The outer half of a toy dinosaur's left arm turns at the shoulder by hand. Origin: shoulder axis, arm's mid-plane. Millimetres; x rearward, z up, y toward the body.

Body: an 11.3 bore from y = 6.8 to 15.3. Round it, a lug at radius 5.9 to 8.3 reaches out to y = 1.8. Its flat ends must meet a flat wall, 3 from the axis on the elbow's side, at −58° and +45°. A click wheel plugs into the arm's end at y = 15.45: stem 7.4 x 3.5, upright key 2.4 wide and 1.5 deep, 2.3 x 8 screw.

Elbow (−19.5, −11.5), rigid. Wrist (−49.5, 4): the claw's eye has bore 7.1, outside 9.4, thickness 4.1, centred on y = 0; its 60° wide tongue points forward, 6° up, and swings ±30°. O-ring 4.5 x 1.5 for friction. A forearm cover closes the body side, screwed at the wrist and (−29.5, −10.5).

Load: 30 N sideways at (−67, −6). 100,000 a year.

The shoulder root settles the design. Sideways, 30 N acts 67 mm out, so the root is a tube 11 mm outside and 7.6 inside: 30 × 67 / 101 = 20 MPa. ABS stands that for a shove, though not as a lasting load. A ribbed boss inside takes the click wheel's screw, and two notches take its key. Three gussets tie the tube to the round cap, low enough to pass under the body's lug.

The arm is moulded open toward the body, so the outer side shows no screws. The upper arm has 3.2 mm walls, and keels 1.4 mm thick carry them on through the 2 mm forearm shell and into the cover.

At the wrist a 6.8 mm pin carries the claw's eye. It steps down to 4.6 mm, which leaves a seat where the O-ring is squeezed from 1.5 to 1.25 mm. The slot round the pin opens over 120 degrees, so its ends stop the claw's 60-degree tongue after 30 degrees each way.

CAD program (FreeCAD, mm):

```python
"""Left arm, outer half. The shoulder axis stands at x = -51, z = 133, not at the origin; y = 0 is the arm's mid-plane."""

import math
import FreeCAD as App
import Part
from FreeCAD import Vector

WALL = 2.0
RIB = 1.2
DRAFT = math.tan(math.radians(1))  # ribs and bosses
PIN_DRAFT = math.tan(math.radians(0.6))  # cored holes and tubes
FIN_DRAFT = math.tan(math.radians(0.5))
SKIN_DRAFT = math.tan(math.radians(1.5))
LEAD_IN = 0.3
PILOT_D = 1.9
BOSS_D = 4.6
BOSS_TIP = 1.2
PILOT_DEPTH = 16
ARM_Y = 36
ARM_HALF = 6.5
SHOULDER, ELBOW, WRIST = (-51, 133), (-70.5, 121.5), (-100.5, 137)
WRIST_RANGE = 30
FOREARM_PROFILE = [(-73, 108.5, 2.9), (-68, 110.5, 3.1), (-66, 118, 3.1), (-68.5, 124.5, 2.9), (-77, 130.5, 2.6), (-87, 136.5, 2.6),
                   (-96, 141.3, 2.9), (-101.5, 141, 3), (-102.5, 134, 2.9), (-97.5, 126, 2.6), (-90.5, 118, 2.6), (-82, 111.5, 2.6)]
FOREARM_POLE, FOREARM_WALL, FOREARM_SCREW = (-80.5, 122.5), 2, (-80.5, 122.5)
ELBOW_RIDGE = [(-70.5, 114, 0.5), (-65.3, 116, 2), (-65.3, 123, 3), (-71, 127, 1)]
KEELS = [[(-71, 124.6), (-80, 127.6), (-95, 134.2)], [(-68.5, 117.6), (-80.5, 116.8), (-86.3, 120.4), (-96.5, 132.5)], [(-69, 121.2), (-75.2, 121.5)], [(-75.2, 112), (-75.2, 126)]]
KEEL = 1.4  # they carry the upper arm's walls on through the forearm, and stand into its cover
CAP_RADIUS, CAP_FLAT, UPPER_ARM_WIDTH, UPPER_ARM_WALL = 10.6, 5, 12.4, 3.2
WRIST_RADIUS = 6
WRIST_PIN_D = 6.8
CLAW_TONGUE = 2.2
WRIST_RING_ROOM = 2
GATE_RELIEF = 0.5
ARM_ROOT_D, ARM_ROOT_BORE, ARM_BOSS_TIP, ARM_KEY = 11, 7.6, 12, (2.4, 1.5)  # the root is a tube round a ribbed screw boss; two notches in it drive the detent wheel
STOP_LUG_HEIGHT = 5
CAP_GUSSETS = (108, 180, 252)
DETENT_Y = 20.5


def polar(r, degrees, centre=(0, 0)):
    return centre[0] + r * math.cos(math.radians(degrees)), centre[1] + r * math.sin(math.radians(degrees))


def frame(origin, degrees=0):
    """Places a piece with its origin on a point of the side view."""
    return App.Placement(Vector(origin[0], 0, origin[1]), App.Rotation(Vector(0, 1, 0), -degrees)).toMatrix()


def rectangle(x0, x1, z0, z1, r=0):
    return [(x0, z0, r), (x1, z0, r), (x1, z1, r), (x0, z1, r)]


def outline(corners, inset=0.0, y=0.0):
    """A closed wire through anticlockwise corners (x, z, radius), set in by inset."""
    points, bends = [Vector(c[0], y, c[1]) for c in corners], []
    for k, corner in enumerate(corners):
        a, b = (points[k] - points[k - 1]).normalize(), (points[(k + 1) % len(points)] - points[k]).normalize()
        turn = math.atan2(a.x * b.z - a.z * b.x, a.dot(b))
        inward = Vector(-a.z - b.z, 0, a.x + b.x).normalize()
        tip = points[k] + inward * (inset / math.cos(turn / 2))
        r = max(corner[2] - math.copysign(1, turn) * inset, 0.3) if len(corner) > 2 and corner[2] else 0
        run = r * abs(math.tan(turn / 2))
        bends.append((tip - a * run, tip + inward * math.copysign(r / math.cos(turn / 2) - r, turn), tip + b * run, r))
    edges = []
    for k, (start, middle, end, r) in enumerate(bends):
        edges.append(Part.LineSegment(bends[k - 1][2], start).toShape())
        if r:
            edges.append(Part.Arc(start, middle, end).toShape())
    return Part.Wire(edges)


def slab(corners, *levels):
    """A ruled solid through an outline at levels (y, inset)."""
    return Part.makeLoft([outline(corners, inset, y) for y, inset in levels], True, True)


def prism(corners, y0, y1, inset=0.0):
    return Part.Face(outline(corners, inset, y0)).extrude(Vector(0, y1 - y0, 0))


def rib(corners, tip, root, inset=0.0, draft=DRAFT):
    """An outline that has its size at the tip and grows by the draft toward the root."""
    return slab(corners, (tip, inset), (root, inset - abs(root - tip) * draft))


def fin(corners, tip, root=-40):
    return rib(corners, tip, root, draft=FIN_DRAFT)


def block(x0, x1, y0, y1, z0, z1):
    return Part.makeBox(x1 - x0, y1 - y0, z1 - z0, Vector(x0, y0, z0))


def section(points):
    """A face through points; a list of one point is the middle of an arc."""
    edges = []
    for k, point in enumerate(points):
        before, after = points[k - 1], points[(k + 1) % len(points)]
        if isinstance(point, list):
            edges.append(Part.Arc(Vector(*before), Vector(*point[0]), Vector(*after)).toShape())
        elif not isinstance(after, list):
            edges.append(Part.LineSegment(Vector(*point), Vector(*after)).toShape())
    return Part.Face(Part.Wire(edges))


def turned(centre, profile):
    """A profile (radius, y) revolved about the y axis through centre."""
    return section(profile).revolve(Vector(0, 0, 0), Vector(0, 1, 0), 360).transformed(frame(centre, -37))


def pin(centre, d, y0, y1):
    return turned(centre, [(0, y0), (d / 2, y0), (d / 2, y1), (0, y1)])


def post(centre, d, tip, root, draft=DRAFT):
    """A round post or hole of diameter d at its tip, drafted toward its root."""
    return turned(centre, [(0, tip), (d / 2, tip), (d / 2 + abs(root - tip) * draft, root), (0, root)])


def pilot(centre, mouth, floor, d=PILOT_D):
    """A cored hole of diameter d at its mouth, narrowing toward its floor."""
    outside = mouth + math.copysign(1, mouth - floor)
    return turned(centre, [(0, outside), (d / 2 + PIN_DRAFT, outside), (d / 2 - abs(mouth - floor) * PIN_DRAFT, floor), (0, floor)])


def banks(points, width):
    """The right and the left edge of a line of the side view that has a width."""
    centres = [Vector(x, z, 0) for x, z in points]
    ways = [(b - a).normalize() for a, b in zip(centres, centres[1:])]
    means = [(a + b) * (1 / (1 + a.dot(b))) for a, b in zip(ways[:1] + ways, ways + ways[-1:])]
    return [[(c.x - m.y * side * width / 2, c.y + m.x * side * width / 2) for c, m in zip(centres, means)] for side in (-1, 1)]


def running(lengths):
    """The running total of lengths, from zero."""
    totals = [0.0]
    for length in lengths:
        totals.append(totals[-1] + length)
    return totals


def quadrant(a, b, n, count):
    """Even steps along a quarter of a superellipse, as fractions from (1, 0) to (0, 1). n: 2 is round, 5 nearly square."""
    fine = [(math.cos(t) ** (2 / n), math.sin(t) ** (2 / n)) for t in (k * math.pi / 1200 for k in range(600))] + [(0, 1)]
    run = running(math.hypot((q[0] - p[0]) * a, (q[1] - p[1]) * b) for p, q in zip(fine, fine[1:]))
    steps = []
    for k in range(count):
        s = run[-1] * k / count
        i = max(j for j in range(len(fine) - 1) if run[j] <= s)
        steps.append(tuple(p + (q - p) * (s - run[i]) / (run[i + 1] - run[i]) for p, q in zip(fine[i], fine[i + 1])))
    return steps + [(0, 1)]


def past(inset):
    """Each layer of a shell runs a little further past the parting than the one outside it."""
    return 0.1 + 0.1 * inset


def pebble(profile, pole, half, inset=0.0, crown=0.06):
    """A rounded half body: its side profile (x, z, fullness) shrinks toward the pole, where it is widest."""
    spokes, deep = [], half - inset + past(inset)
    for k, (x, z, n) in enumerate(profile):
        (x0, z0, _), (x1, z1, _) = profile[k - 1], profile[(k + 1) % len(profile)]
        way = (Vector(x - x0, z - z0, 0).normalize() + Vector(x1 - x, z1 - z, 0).normalize()).normalize()
        arm = Vector(x - way.y * inset - pole[0], 0, z + way.x * inset - pole[1])
        lean = SKIN_DRAFT * half / arm.Length
        spokes.append([Vector(pole[0], past(inset) - up * deep, pole[1]) + arm * ((crown + (1 - crown) * out) * (1 - lean * up)) for out, up in quadrant(arm.Length, half, n, 18)])
    steps = running(math.dist(a[:2], b[:2]) for a, b in zip(profile, profile[1:] + profile[:1]))
    seam = (steps[7] + steps[8]) / 2  # at the wrist, where an inner layer's seam runs clear of the keels
    wires = []
    for ring in zip(*spokes):
        curve = Part.BSplineCurve()
        curve.interpolate(Points=list(ring), PeriodicFlag=True, Parameters=steps)
        if inset:
            curve.insertKnot(seam, 1)
            knots = curve.getKnots()
            curve.setOrigin(min(range(len(knots)), key=lambda i: abs(knots[i] - seam)) + 1)
        wires.append(Part.Wire([curve.toShape()]))
    return Part.makeLoft(wires, True, False, False, 8)


def beyond(y=0.0):
    """All on the far side of the parting."""
    return block(-300, 300, y, 100, -100, 400)


def sector(centre, inner, outer, start, end, y0, y1):
    """A piece of a ring about the y axis, between two angles."""
    middle = (start + end) / 2
    spot = lambda r, angle: (polar(r, angle, centre)[0], y0, polar(r, angle, centre)[1])
    return section([spot(inner, start), spot(outer, start), [spot(outer, middle)], spot(outer, end), spot(inner, end), [spot(inner, middle)]]).extrude(Vector(0, y1 - y0, 0))


def boss(centre, root=-40):
    return post(centre, BOSS_D, 0, root).cut(pilot(centre, 0, -PILOT_DEPTH))


def boss_tip(centre):
    return turned(centre, [(PILOT_D / 2, 0), (BOSS_D / 2, 0), (BOSS_D / 2 - 0.03, BOSS_TIP - 0.3), (BOSS_D / 2 - 0.3, BOSS_TIP), (PILOT_D / 2 + 0.05, BOSS_TIP)])


def bevelled(corners, half, bevel, inset):
    """A drafted block with a bevelled edge, as one layer of a shell."""
    edge = max(bevel - 0.6 * inset, 0.2)
    return slab(corners, (past(inset) + 0.03, inset), (edge + inset - half, inset + half * DRAFT), (inset - half, inset + half * DRAFT + edge))


def merged(shape):
    """The shape with its split faces joined, as long as that leaves it sound."""
    joined = shape.removeSplitter()
    return joined if joined.isValid() and abs(joined.Volume - shape.Volume) < 0.01 else shape


ARM_WAY = math.degrees(math.atan2(ELBOW[1] - SHOULDER[1], ELBOW[0] - SHOULDER[0]))
ARM_FRAME = frame(SHOULDER, ARM_WAY)
UPPER_ARM = math.dist(SHOULDER, ELBOW)
ARM_ROOT_END = ARM_Y - DETENT_Y - 0.05
CLAW_WAY, CLAW_SPREAD = 174, 30  # the tongue's direction from the wrist, and its half angle


def forearm_skin(inset):
    return pebble(FOREARM_PROFILE, FOREARM_POLE, ARM_HALF, inset, crown=0.2)


def upper_arm(inset):
    half = UPPER_ARM_WIDTH / 2
    corners = rectangle(0, UPPER_ARM - 0.5, -half, half, 1.5)
    if inset:
        return slab(rectangle(-1, UPPER_ARM - 0.5, -half, half, 1.5), (7, inset - 0.1), (inset - 2.4, inset + 0.3)).transformed(ARM_FRAME)
    return slab(corners, (ARM_HALF - 0.7, 0.12), (0.05, 0), (-1.1, 0.25), (-2.4, 1.4)).transformed(ARM_FRAME)


def cap_outline():
    r = CAP_RADIUS
    return [(CAP_FLAT, -r, 1.5), (CAP_FLAT, r, 1.5), (-r, r, r - 0.3), (-r, -r, r - 0.3)]


def cap_core(inset):
    return slab(cap_outline(), (7, inset - 0.1), (0.2, inset), (inset - 3.4, inset + 1.5)).transformed(ARM_FRAME)


def claw_room():
    reach = CLAW_SPREAD + WRIST_RANGE
    relief = sector(WRIST, 3, WRIST_RADIUS - 1.1 + GATE_RELIEF, -WRIST_RANGE - 10, WRIST_RANGE + 10, -0.9, 1)
    room = pin(WRIST, 2 * WRIST_RADIUS - 2.2, -CLAW_TONGUE, 1).fuse([sector(WRIST, 3, 9, CLAW_WAY - reach, CLAW_WAY + reach, -CLAW_TONGUE, 1), relief])
    return merged(room)


def forearm_half():
    """The forearm's outside with the wrist disc, cleared for the claw."""
    disc = turned(WRIST, [(0, 0.2), (WRIST_RADIUS, 0.2), (WRIST_RADIUS - 0.1, 0.5 - ARM_HALF), (WRIST_RADIUS - 0.6, -ARM_HALF), (0, -ARM_HALF)])
    half = forearm_skin(0).fuse(disc)
    half = half.fuse(bevelled(ELBOW_RIDGE, 3, 0.8, 0))
    return half.cut(beyond()).cut(claw_room())


def forearm_room(feature):
    return forearm_skin(FOREARM_WALL).cut([post(WRIST, 2 * WRIST_RADIUS + 0.2, 1, -10), feature])


def keels():
    half = forearm_skin(FOREARM_WALL + 0.25).cut(beyond())
    room = forearm_skin(FOREARM_WALL - 0.3).cut(beyond()).fuse(half.mirror(Vector(0, 0, 0), Vector(0, 1, 0)))
    room = room.cut([post(WRIST, 2 * WRIST_RADIUS + 0.8, 8, -0.01), post(WRIST, 2 * WRIST_RADIUS - 1, 0, -8)])
    return [fin(right + left[::-1], ARM_HALF, -ARM_HALF).common(room) for right, left in (banks(line, KEEL) for line in KEELS)]


def arm_root():
    """A tube from the cap's skin into the torso. It is one with the upper arm's walls, and gussets tie it to the cap's rim"""
    r = lambda y: ARM_ROOT_D / 2 - (y - ARM_HALF) * PIN_DRAFT
    floor = WALL - 3.4
    gusset = fin(rectangle(ARM_ROOT_D / 2 - 1, CAP_RADIUS - 1.6, -RIB / 2, RIB / 2), ARM_HALF - STOP_LUG_HEIGHT, floor - 0.2)
    tube = turned((0, 0), [(0, floor - 0.3), (r(floor), floor - 0.3), (r(ARM_ROOT_END), ARM_ROOT_END - LEAD_IN), (r(ARM_ROOT_END) - LEAD_IN, ARM_ROOT_END), (0, ARM_ROOT_END)])
    return tube.fuse([gusset.transformed(frame((0, 0), angle)) for angle in CAP_GUSSETS]).transformed(ARM_FRAME)


def root_room():
    """The inside of the root, round its ribbed boss, and the notches for the detent wheel's keys."""
    floor, (width, depth) = WALL - 3.4, ARM_KEY
    ribs = [fin(rectangle(-ARM_ROOT_D / 2, ARM_ROOT_D / 2, -RIB / 2, RIB / 2), ARM_BOSS_TIP - 0.5, floor - 1).transformed(frame((0, 0), angle)) for angle in (0, 90)]
    room = pilot((0, 0), ARM_ROOT_END, floor, ARM_ROOT_BORE).cut([post((0, 0), BOSS_D, ARM_BOSS_TIP, floor - 1, PIN_DRAFT), *ribs]).transformed(ARM_FRAME)
    notches = prism(rectangle(-width / 2 - 0.05, width / 2 + 0.05, -ARM_ROOT_D, ARM_ROOT_D), ARM_ROOT_END - depth - 0.2, ARM_ROOT_END + 1).transformed(frame(SHOULDER))
    return [room, notches, pilot(SHOULDER, ARM_BOSS_TIP, floor + 0.2)]


def left_arm():
    elbow = rectangle(0, UPPER_ARM - 0.5, -UPPER_ARM_WIDTH / 2, UPPER_ARM_WIDTH / 2, 1.5)
    elbow_wall = rib(elbow, 1, -9, -0.05).cut(slab(elbow, (2, UPPER_ARM_WALL + 0.4), (-10, UPPER_ARM_WALL + 0.7))).transformed(ARM_FRAME)
    cap = slab(cap_outline(), (ARM_HALF, 0.12), (0.1, 0), (-1.8, 0.6), (-3, 1.9), (-3.6, 3.4)).transformed(ARM_FRAME)
    arm = forearm_half().fuse([upper_arm(0), cap])
    arm = arm.cut(forearm_room(boss(FOREARM_SCREW, -10)).cut([beyond(), elbow_wall]))
    arm = arm.cut([upper_arm(UPPER_ARM_WALL), cap_core(WALL), prism(cap_outline(), -5, -3.25, 4.2).transformed(ARM_FRAME)])
    arm = arm.fuse([boss_tip(FOREARM_SCREW), post(WRIST, WRIST_PIN_D, CLAW_TONGUE - WRIST_RING_ROOM, -CLAW_TONGUE - 0.5), pin(WRIST, BOSS_D, CLAW_TONGUE, 0), arm_root(), *keels()])
    arm = arm.cut([pilot(WRIST, CLAW_TONGUE, 1.4 - ARM_HALF), *root_room()])
    return merged(arm)


result = left_arm()
Part.show(result)
```
